We need the link between the roll joint and the wrist of a welding robot, 1,000 a year. Datum: x along the roll axis, y left, z up; the wrist's bend axis crosses at x = 640.

- Roll reducer: its 100 mm output disc faces forward at x = 224, with eight M5 on 82. Clear its fixed housing: 138 mm across at x = 187–195, 113 mm up to x = 220. A fixed guard ends at x = 189.
- Bend reducer: 62 mm body, 80 mm flange seated at y = −96, twelve M3 on 72.
- Its motor: 40 mm square, 100 long, crosswise from y = −107 at x = 302, z = 36. A belt joins them at the right.
- A torch cable follows the roll axis in a fixed 28 mm tube to x = 346, then runs free.

Peak loads at x = 224 are about 350 N m of bending in any direction and 80 N m of twist. Spatter is constant.

A hollow link with a motor room, a belt room and two bearing seats is a cored casting. A356 keeps the swinging mass low. I leave draft on the long left wall and 2 to 3 mm of stock on the main faces. The belt tub's walls and screw bosses lean by 1.5° too, about 0.8 mm over 30 mm, because with straight ones the core box would not draw cleanly. The cover's bosses are 16 mm across at the face, so that each runs into the tub's wall. At 13 mm two of them would leave slits of 0.1 and 0.9 mm, too thin for a core.

The root is a cup round the reducer, with a 9 mm wall. Its rim is faced at x = 191, 2 mm off the guard, and its floor at 221.5, 1.5 mm off the housing. A 12 mm wall takes the eight M5 screws.

Ahead of the root the link narrows to a beam on the right, about 110 mm high and 40 deep at x = 440. So the cable runs free on the axis beside it. The belt lies in a tub, open to the right, with twelve M4 threads for a cover. The tub is 16 mm deep round the motor and 30 mm along the beam, where it leaves a wall of about 10 mm at x = 440.

The root's mouth is cut at a 43° slant. Through it a driver reaches the roll reducer's screws while the motor is out; once in, the motor hides one of the eight.

The part in CadQuery (millimetres):

```python
"""Forearm."""

import math
import cadquery as cq

X, Y, Z = cq.Vector(1, 0, 0), cq.Vector(0, 1, 0), cq.Vector(0, 0, 1)
PITCH = {3: 0.5, 4: 0.7, 5: 0.8, 6: 1, 8: 1.25, 10: 1.5, 12: 1.75, 16: 2}  # ISO 261, coarse
CLEAR = {3: 3.4, 4: 4.5, 5: 5.5, 6: 6.6, 8: 9, 10: 11, 16: 18}  # clearance holes, ISO 273 medium; M16 is 0.5 wider
DRAFT = 1.5
STOCK = 3
LEAD_IN = 0.5
ZERO_PIN = 5
ZERO_BOSS = 7
ZERO_AT = {4: (91, 30), 5: (47, -45)}  # radius, angle


def plane(origin, out, along=None):
    """The plane through origin that looks along out."""
    if along is None:
        along = Y if abs(out.x) > 0.999 else X
    return cq.Plane(cq.Vector(origin), cq.Vector(along), cq.Vector(out))


def offset(face, by):
    """The plane that lies that far in front of face."""
    return plane(face.origin + face.zDir * by, face.zDir, face.xDir)


def polar(radius, angle, centre=(0, 0)):
    return centre[0] + radius * math.cos(math.radians(angle)), centre[1] + radius * math.sin(math.radians(angle))


def ring(circle, count):
    """Points on a bolt circle."""
    return [polar(circle / 2, 360 * k / count) for k in range(count)]


def cutters(face, points, side):
    """Round cutters with that side (radius, height), one at each point of face."""
    profile = [(0, side[0][1]), *side, (0, side[-1][1])]
    tool = cq.Workplane("XZ").polyline(profile).close().revolve(360, (0, 0, 0), (0, 1, 0)).val()
    return cq.Workplane(face).pushPoints(points).eachpoint(lambda spot: tool.moved(spot), True)


def thread(face, points, m, depth=None):
    depth = depth or 2 * m + 2
    core = round(m - PITCH[m] + 0.001, 1) / 2
    return cutters(face, points, [(m / 2, 0), (m / 2, -depth), (core, -depth), (core, -depth - 3 * PITCH[m])])


def hole(face, points, d, depth):
    return cutters(face, points, [(d / 2, 0), (d / 2, -depth)])


def sink(face, points, d, clear):
    """A counterbore or spot face whose floor lies in face."""
    return cutters(face, points, [(d / 2, clear), (d / 2, 0)])


def seat(face, d, depth):
    """A bored seat, H7, with a lead-in."""
    return cutters(face, [(0, 0)], [(d / 2 + LEAD_IN, 0), (d / 2, -LEAD_IN), (d / 2, -depth)])


def reamed(face, points, d, depth):
    core = round(d - 0.2 + 0.001, 1) / 2
    return cutters(face, points, [(d / 2, 0), (d / 2, -depth), (core, -depth), (core, -depth - 1)])


def zero_spot(axis, centre=(0, 0)):
    radius, angle = ZERO_AT[axis]
    return polar(radius, angle, centre)


def zero_lug(axis):
    """The ear on a link's rim that holds its zero hole."""
    radius, angle = ZERO_AT[axis]
    return [(*polar(radius - 16, angle), 2 * ZERO_BOSS), (*zero_spot(axis), ZERO_BOSS - 1)]


def lean(height):
    """How far a drafted wall falls back over that height."""
    return abs(height) * math.tan(math.radians(DRAFT))


def filleted(corners):
    """The circles (u, v, r) that round a polygon's corners (u, v, r), anticlockwise; r is negative at a hollow corner."""
    circles = []
    for before, (u, v, r), after in zip(corners[-1:] + corners[:-1], corners, corners[1:] + corners[:1]):
        a, b = (cq.Vector(p[0] - u, p[1] - v, 0).normalized() for p in (before, after))
        turn = b.cross(a).z
        centre = cq.Vector(u, v, 0) + (a + b) * (r / abs(turn) if r else 0)
        circles.append((centre.x, centre.y, math.copysign(r, turn)))
    return circles


def oblong(u0, u1, v0, v1, r):
    return filleted([(u0, v0, r), (u1, v0, r), (u1, v1, r), (u0, v1, r)])


def grown(circles, by):
    return [(u, v, r + by) for u, v, r in circles]


def belt_centres(length, teeth_a, teeth_b):
    """Distance between two pulleys in a belt of that pitch length."""
    free, step = length - BELT_PITCH * (teeth_a + teeth_b) / 2, BELT_PITCH * (teeth_a - teeth_b) / math.pi
    return (free + math.sqrt(free**2 - 2 * step**2)) / 4


FORE_L = 640
J5_SERVO_CAP = 38
J4_GEAR_OUTPUT, J4_GEAR_OUT_CIRCLE, J4_GEAR_BODY, J4_GEAR_FLANGE, J4_GEAR_FLANGE_TO = 100, 82, 113, 138, 37
J5_GEAR_BODY, J5_GEAR_FLANGE, J5_GEAR_FLANGE_FROM, J5_GEAR_CIRCLE, J5_GEAR_SCREW = 62, 80, 16, 72, 3
BELT_PITCH = 5
J5_TEETH = 28
J5_MOTOR_TEETH = 26
J5_BELT = 815
J5_CENTRES = belt_centres(J5_BELT, J5_TEETH, J5_MOTOR_TEETH)
SHEET = 2
MOTOR_PLATE, MOTOR_PLATE_SCREWS, MOTOR_WAY = oblong(-45, 45, -22, 22, 18), [(-36, 0), (36, 0)], 60
EARTH_SEAT = 12  # the bare spot under a bonding screw
WRIST_CLIP_D = 8  # nylon P-clips
LEAD_CLIP_D = 5


def clip_reach(d):
    """From a P-clip's bundle to its screw."""
    return d / 2 + 8


def earth_cuts(name, face, depth=None):
    return {f"{name} spot face": sink(face, [(0, 0)], EARTH_SEAT + 4, 3), f"{name} thread": thread(face, [(0, 0)], 4, depth)}


ZERO_LUG_T = 14
J4_FRONT = 187
J4_OUTPUT_X = J4_FRONT + J4_GEAR_FLANGE_TO
ROOT_R, ROOT_BACK, ROOT_MOUTH = 82, J4_FRONT + SHEET + 2, 96
ROOT_RIM, CUP_CAST, CUP_FLOOR = plane((ROOT_BACK, 0, 0), -X), J4_OUTPUT_X - 5, J4_OUTPUT_X - 2.5
ROOT_WALL_X, FORE_COVER_Y, FORE_INNER_Y, SHELF_Y, TIP_R = J4_OUTPUT_X + 12, -123, -84, -107, 54
FORE_ROWS = [
    (220, 85, -70, 68, -87, 87, 82),
    (252, 84, -79, 77, -86, 86, 81),
    (290, 38, -76, 79, -78, 80, 66),
    (330, -18, -66, 78, -66, 77, 44),
    (385, -64, -48, 74, -48, 73, 26),
    (440, -83, -39, 70, -39, 69, 18),
    (520, -86, -42, 63, -42, 62, 16),
    (590, -86, -49, 57, -48, 56, 12),
    (FORE_L, -86, -53, 53, -52, 52, 8),
]
FORE_ROOM = [(ROOT_WALL_X + 2, 76, -70, 70, -78, 78, 73), (252, 74, -72, 72, -78, 78, 73), (290, 28, -69, 73, -71, 74, 55), (330, -26, -59, 71, -59, 71, 34), (366, -61, -47, 68, -47, 67, 16), (392, -76, -38, 66, -38, 65, 10)]
FORE_COVER = [(256, -45, 28), (300, -12, 60), (452, -236, -200), (FORE_L, 0, TIP_R - 1), (310, 6, 70), (252, 48, 26)]
FORE_COVER_FACE = plane((0, FORE_COVER_Y, 0), -Y)
FORE_COVER_SCREWS = [(243, 63), (355, 66), (425, 61), (512, 54), (589, 48), (685, -7), (587, -39), (518, -29), (425, -28), (355, -45), (245, -62), (233, 0)]
J5_OUTPUT_Y, J5_BELT_ANGLE = -80, 174
J5_MOTOR_AT = polar(J5_CENTRES, J5_BELT_ANGLE, (FORE_L, 0))
J5_MOTOR = plane((J5_MOTOR_AT[0], SHELF_Y, J5_MOTOR_AT[1]), -Y, (math.cos(math.radians(J5_BELT_ANGLE)), 0, math.sin(math.radians(J5_BELT_ANGLE))))
J5_FLANGE_SEAT, ROOT_HEADS = plane((FORE_L, J5_OUTPUT_Y - J5_GEAR_FLANGE_FROM, 0), -Y), plane((ROOT_WALL_X, 0, 0), X)
FORE_CLIP = plane((326, SHELF_Y, -26), -Y, -Z)
RELAY_CLIP = plane((494, SHELF_Y, 22), -Y, -Z)  # between the belt's spans
TIP_CLIP = plane((590, FORE_COVER_Y, 8), -Y, -Z)
FORE_EARTHS = [plane((324, SHELF_Y - 1, -5), -Y), plane((542, SHELF_Y + 2, 2), -Y)]
J4_ZERO = zero_spot(4)
J5_ZERO = zero_spot(5, (FORE_L, 0))  # under the cover
MOUTH_X, MOUTH_SLANT, MOUTH_R = 326, 43, 61
MOUTH_FACE = plane((MOUTH_X, 0, 0), (*polar(1, MOUTH_SLANT), 0), (*polar(1, MOUTH_SLANT + 90), 0))
MOUTH_STRETCH = 1 / math.cos(math.radians(MOUTH_SLANT))
MOUTH_BACK_R, MOUTH_FRONT_R = 55, 52.5  # of the cover's screws; the front pair's threads slant outward in the collar
MOUTH_SCREWS = [(u * MOUTH_STRETCH, side * v) for u, v in (polar(MOUTH_BACK_R, 60), polar(MOUTH_FRONT_R, 140)) for side in (1, -1)]
J4_TUBE_D = 68
FORE_CUTS = {
    "J4 housing relief": seat(plane((CUP_CAST, 0, 0), -X), J4_GEAR_BODY + 9, CUP_FLOOR - CUP_CAST),
    "J4 output seat": seat(plane((CUP_FLOOR, 0, 0), -X), J4_GEAR_OUTPUT, J4_OUTPUT_X - CUP_FLOOR),
    "J4 tube seat": seat(plane((J4_OUTPUT_X, 0, 0), -X), J4_TUBE_D + 0.1, 3),
    "J4 output screw holes": hole(plane((J4_OUTPUT_X, 0, 0), -X), ring(J4_GEAR_OUT_CIRCLE, 8), CLEAR[5], 14),
    "J4 output screw face": sink(ROOT_HEADS, [(0, 0)], 94, 4),
    "J5 flange recess": seat(plane((FORE_L, FORE_COVER_Y, 0), -Y), J5_GEAR_FLANGE + 1, J5_FLANGE_SEAT.origin.y - FORE_COVER_Y),
    "J5 reducer seat": seat(J5_FLANGE_SEAT, J5_GEAR_BODY, 14),
    "J5 reducer threads": thread(J5_FLANGE_SEAT, ring(J5_GEAR_CIRCLE, 12), J5_GEAR_SCREW, 7.5),
    "J5 motor plate threads": thread(J5_MOTOR, MOTOR_PLATE_SCREWS, 4, 12),
    "root clip thread": thread(FORE_CLIP, [(clip_reach(WRIST_CLIP_D), 0)], 4, 12),
    "relay clip thread": thread(RELAY_CLIP, [(clip_reach(LEAD_CLIP_D), 0)], 4),
    "tip clip thread": thread(TIP_CLIP, [(clip_reach(LEAD_CLIP_D), 0)], 4),
    "cover threads": thread(FORE_COVER_FACE, FORE_COVER_SCREWS, 4),
    **earth_cuts("root earth", FORE_EARTHS[0], 12),
    **earth_cuts("tip earth", FORE_EARTHS[1]),
    "mouth cover threads": thread(MOUTH_FACE, MOUTH_SCREWS, 4, 8),
    "spare thread": thread(plane((231, -63, -79.0), -Z), [(0, 0)], 5, 8),
    "J4 zero hole": reamed(ROOT_RIM, [(J4_ZERO[0], -J4_ZERO[1])], ZERO_PIN, ZERO_LUG_T + 1),
    "J5 zero pin way": hole(FORE_COVER_FACE, [J5_ZERO], CLEAR[6], 18),
    "J5 zero hole": reamed(offset(FORE_COVER_FACE, -18), [J5_ZERO], ZERO_PIN, 22),
}


def tangents(circles):
    """The straight runs (start, end) of a band drawn anticlockwise round circles (u, v, r)."""
    runs = []
    for (u0, v0, r0), (u1, v1, r1) in zip(circles, circles[1:] + circles[:1]):
        out = math.degrees(math.atan2(v1 - v0, u1 - u0) - math.acos((r0 - r1) / math.hypot(u1 - u0, v1 - v0)))
        runs.append((polar(r0, out, (u0, v0)), polar(r1, out, (u1, v1))))
    return runs


def outline(face, circles):
    """That band, drawn on face."""
    runs = tangents(circles)
    band = cq.Workplane(face).moveTo(*runs[0][0])
    for (_, end), (onward, _) in zip(runs, runs[1:] + runs[:1]):
        band = band.lineTo(*end)
        if math.dist(end, onward) > 1e-6:
            band = band.tangentArcPoint(onward, relative=False)
    return band.close()


def pad(face, circles, height, taper=0.0, edge=0.0):
    """An outline, or a single circle, raised from face, with draft and a rounded far edge."""
    if len(circles) == 1:
        u, v, r = circles[0]
        sketch = cq.Workplane(face).moveTo(u, v).circle(r)
    else:
        sketch = outline(face, circles)
    raised = sketch.extrude(height, taper=taper)
    if edge:
        raised = raised.faces(cq.selectors.DirectionMinMaxSelector(face.zDir, True)).edges().fillet(edge)
    return raised


def posts(face, points, radius, height, taper=0.0):
    return cq.Workplane(face).pushPoints(points).circle(radius).extrude(height, taper=taper)


def spun(corners, face):
    """A section of corners (radius, height, fillet) revolved about the face's normal."""
    return outline(plane(face.origin, -face.yDir, face.xDir), filleted(corners)).revolve(360, (0, 0, 0), (0, 1, 0))


def beyond(face):
    """All the room in front of a plane."""
    return cq.Workplane(face).rect(2000, 2000).extrude(2000)


def flow(rows, section, step=30):
    """A smooth solid through rows of sizes, lofted at even steps on curves that never overshoot them."""
    rates = [[(v - u) / (b[0] - a[0]) for u, v in zip(a, b)] for a, b in zip(rows, rows[1:])]
    slopes = [rates[0], *([2 * p * q / (p + q) if p * q > 0 else 0 for p, q in zip(a, b)] for a, b in zip(rates, rates[1:])), rates[-1]]
    count, wires = round((rows[-1][0] - rows[0][0]) / step), []
    for i in range(count + 1):
        at = rows[0][0] + (rows[-1][0] - rows[0][0]) * i / count
        k = max(j for j in range(len(rows) - 1) if rows[j][0] <= at)
        h = rows[k + 1][0] - rows[k][0]
        t = (at - rows[k][0]) / h
        weights = ((1 + 2 * t) * (1 - t) ** 2, t * t * (3 - 2 * t), t * (1 - t) ** 2 * h, t * t * (t - 1) * h)
        sizes = [sum(w * v for w, v in zip(weights, values)) for values in zip(rows[k], rows[k + 1], slopes[k], slopes[k + 1])]
        wires.append(section(*sizes))
    return cq.Workplane(obj=cq.Solid.makeLoft(wires))


def fore_section(x, inner, bottom, top, inner_bottom, inner_top, r, outer=FORE_COVER_Y - STOCK):
    corners = [(outer, bottom, 4), (inner - lean(inner_bottom), inner_bottom, r), (inner, 0, 0), (inner - lean(inner_top), inner_top, r), (outer, top, 4)]
    return outline(plane((x, 0, 0), X), filleted(corners)).val()


def room_section(*sizes):
    return fore_section(*sizes, outer=SHELF_Y + 9)


def across(y, way=-1):
    """The plane at y with u along x and v along z, or along -z if way is 1; what is raised from it grows toward way."""
    return plane((0, y, 0), Y * way)


def mouth_collar(radius):
    return pad(ROOT_HEADS, [(0, 0, radius)], 160)


def tub_room(circles, floor, end=FORE_COVER_Y - 2 * STOCK):
    """A room that has that outline at the cover's face, and narrows toward its floor by the draft."""
    wires = [outline(across(y), grown(circles, (FORE_COVER_Y - y) * lean(1))).val() for y in (floor, end)]
    return cq.Workplane(obj=cq.Solid.makeLoft(wires))


def fore_body():
    return (
        flow(FORE_ROWS, fore_section, 22)
        .union(pad(plane((ROOT_BACK - 2, 0, 0), X), [(0, 0, ROOT_R)], 37))
        .union(pad(plane((ROOT_BACK - 2, 0, 0), X), zero_lug(4), ZERO_LUG_T + 2))
        .union(mouth_collar(MOUTH_R).cut(beyond(offset(MOUTH_FACE, 2))))
        .union(pad(across(FORE_COVER_Y - STOCK, 1), [(FORE_L, 0, TIP_R)], FORE_INNER_Y - FORE_COVER_Y + STOCK, 0, 4))
    )


def fore_rooms():
    # the beam is hollow to its inner wall
    hollow = tub_room(grown(FORE_COVER, -8), -93, -113).intersect(tub_room(oblong(356, 588, -80, 90, 8), -90))
    tub = tub_room(grown(FORE_COVER, -5), SHELF_Y).union(hollow)
    spread = lean(FORE_COVER_Y + 90)  # the bosses widen from the cover's face to their feet, and run into the wall
    tub = tub.cut(posts(across(-90), FORE_COVER_SCREWS, 8 + spread, 60, DRAFT))
    tub = tub.cut(posts(across(-90), [J5_ZERO], ZERO_BOSS + 0.5 + spread, 60, DRAFT))
    for foot, height in ((offset(TIP_CLIP, -35), 35 + STOCK), (offset(RELAY_CLIP, -16), 16)):
        tub = tub.cut(pad(foot, grown([(0, 0, 5), (clip_reach(LEAD_CLIP_D), 0, 6)], lean(height)), height, DRAFT))
    tub = tub.cut(pad(offset(J5_MOTOR, -1), MOTOR_PLATE, 3))  # stock under the motor plate
    for face in FORE_EARTHS:
        tub = tub.cut(pad(offset(face, -14), [(0, 0, EARTH_SEAT / 2 + lean(16))], 16, DRAFT))

    root = flow(FORE_ROOM, room_section, 22).cut(mouth_collar(ROOT_R).intersect(beyond(offset(MOUTH_FACE, -6))))

    cup = J4_GEAR_FLANGE / 2 + 4
    return (
        spun([(0, ROOT_BACK - 16, 0), (cup, ROOT_BACK - 16, 0), (cup, CUP_CAST, 6), (28, CUP_CAST, 0), (28, ROOT_WALL_X + 8, 0), (ROOT_MOUTH / 2, ROOT_WALL_X + 8, 0), (ROOT_MOUTH / 2, 400, 0), (0, 400, 0)], plane((0, 0, 0), X))
        .union(root)
        .union(tub)
        .union(mouth_collar(MOUTH_R + 2).intersect(beyond(MOUTH_FACE)))
        .union(pad(across(-85, 1), [(J5_MOTOR_AT[0], -J5_MOTOR_AT[1], J5_SERVO_CAP / 2 + 2)], 80, 0, 3))  # round the J5 encoder
        .union(posts(across(-85), [J5_MOTOR_AT], MOTOR_WAY / 2, 30))
        .union(posts(across(-85), [(280, -30)], 28, 30))
        .union(spun([(0, 70, 0), (J5_GEAR_BODY / 2 - STOCK, 70, 0), (J5_GEAR_BODY / 2 - STOCK, 98, 0), (J5_GEAR_FLANGE / 2 - 2, 98, 0), (J5_GEAR_FLANGE / 2 - 2, 120, 0), (0, 120, 0)], plane((FORE_L, 0, 0), -Y)))
    )


forearm = fore_body().cut(fore_rooms())
for face in (FORE_COVER_FACE, ROOT_RIM):
    forearm = forearm.cut(beyond(face))
forearm = forearm.cut(pad(J5_MOTOR, grown(MOTOR_PLATE, 2), 20))
for tools in FORE_CUTS.values():
    forearm = forearm.cut(tools)

result = forearm
```
